- Closes the filling mouth of a drone's granule hopper. It is opened by hand at every refill.
- Mouth, measured from its top edge: 284 mm outside, 2.6 mm wall. Round the outside runs a bead 286 mm across, widest from 5 to 7 mm down and gone by 9.6 mm down.
- The hopper is blow-moulded polyethylene, so its mouth varies a little.
- Round the mouth, the hopper's top lies 20 to 23 mm below the mouth's edge.
- In flight, air at up to 15 m/s passes over it and can lift it with about 9 N.
- It must keep out rain and hose water from above, and survive being dropped.
- Sun, fertiliser dust, 0 to 45 °C.
- 20,000 a year, one for each hopper.

A lid opened at every refill should have nothing to unscrew or lose, so it snaps over the mouth's bead. HDPE is tough when dropped, ignores fertiliser and stretches enough for the snap. Sun turns plain HDPE brittle, so the grade must be UV-stabilised.

The skirt reaches 13 mm down. Its inner lip is 284.6 mm across, under a bead of 286 mm, so it catches by 0.7 mm all round. Passing the bead stretches it by 0.7 / 143 = 0.5%, which HDPE takes many times. The same give lets the moulded lip strip off its core without a collapsing tool. Below the lip the skirt flares to find the bead.

The skirt alone gives nothing to pull the lid off by: its edge stands 4 mm out from the mouth and 7 to 10 mm above the hopper, too little for a good hold. So a tab 40 mm wide and 3 mm thick runs 20 mm out from the skirt's lower edge and rises 12 mm on the way, and fingers have 19 to 22 mm of room under its end. It stands a quarter turn from the gate, clear of the far side, where the melt may meet in a weak seam.

A flat land rests on the mouth's edge and sheds water past it; there is no separate seal.

The middle is raised 9 mm. This step, and 36 short ribs underneath, stiffen a sheet only 2.5 mm thick. Sunk by as much, the middle would be as stiff, but it would hold almost half a litre of rain, which could spill into the hopper as the lid comes off. A flat sheet this wide would still keep a puddle, so it rises 3 mm more toward its centre, and water runs off. Holding force against the 9 N of lift is to be tested on real mouths.

The model, in CadQuery:

```python
"""Hopper lid."""

import cadquery as cq

WALL = 2.5  # moulded covers
LAND = 0.1  # a gate's land stands so far out of a curved edge
MOUTH_D = 284

MOUTH_BEAD = 1
LID_R, LID_SKIRT, LID_WALL = MOUTH_D / 2 + MOUTH_BEAD + 0.2, 13, 2.8
LID_GATE = (8, 2)  # on the parting, so wide and so deep

r = LID_R

# to pull the lid off by, a quarter turn from the gate
tab = (
    cq.Workplane("YZ")
    .polyline([
        (r + 0.9, -LID_SKIRT),
        (r + LID_WALL, -LID_SKIRT),
        (r + LID_WALL + 25, 15 - LID_SKIRT),
        (r + LID_WALL + 25, 18.5 - LID_SKIRT),
        (r + LID_WALL, 3.5 - LID_SKIRT),
        (r + 0.9, 3.5 - LID_SKIRT),
    ])
    .close()
    .extrude(30, both=True)
)
# its drafted outline
outline = (
    cq.Workplane("XY", origin=(0, 0, -LID_SKIRT - 1))
    .placeSketch(cq.Sketch().rect(40, 2 * (r + LID_WALL + 20.2)).vertices().fillet(6))
    .extrude(18, taper=1)
)
tab = tab.intersect(outline)

# raised to shed rain, with a skirt that snaps over the mouth's bead
lid = (
    cq.Workplane("XZ")
    .polyline([
        (0, 12),
        (r - 15.6, 9),
        (r - 11.6, 0),
        (r - 0.15, 0),
        (r, -7.2),
        (r - 0.9, -9.2),
        (r + 0.4, -LID_SKIRT),
        (r + LID_WALL, -LID_SKIRT),
        (r + 2.4, 1),
        (r + 1, WALL),
        (r - 10, WALL),
        (r - 14, WALL + 9),
        (0, WALL + 12),
    ])
    .close()
    .revolve(360, (0, 0), (0, 1))
)

# ribs under the raised middle's edge
ribs = (
    cq.Workplane("XY", origin=(0, 0, 9.5))
    .polarArray(r - 19.25, 0, 360, 36)
    .rect(12, 1.8)
    .extrude(-5, taper=2)
)

# the flat land on which the gate is trimmed
wide, deep = LID_GATE
land = (
    cq.Workplane("XY", origin=(r + LID_WALL + LAND - 1.2, 0, -LID_SKIRT))
    .box(1.2, wide, deep, centered=(False, True, False))
)

result = lid.union(ribs).union(tab).union(land)
```
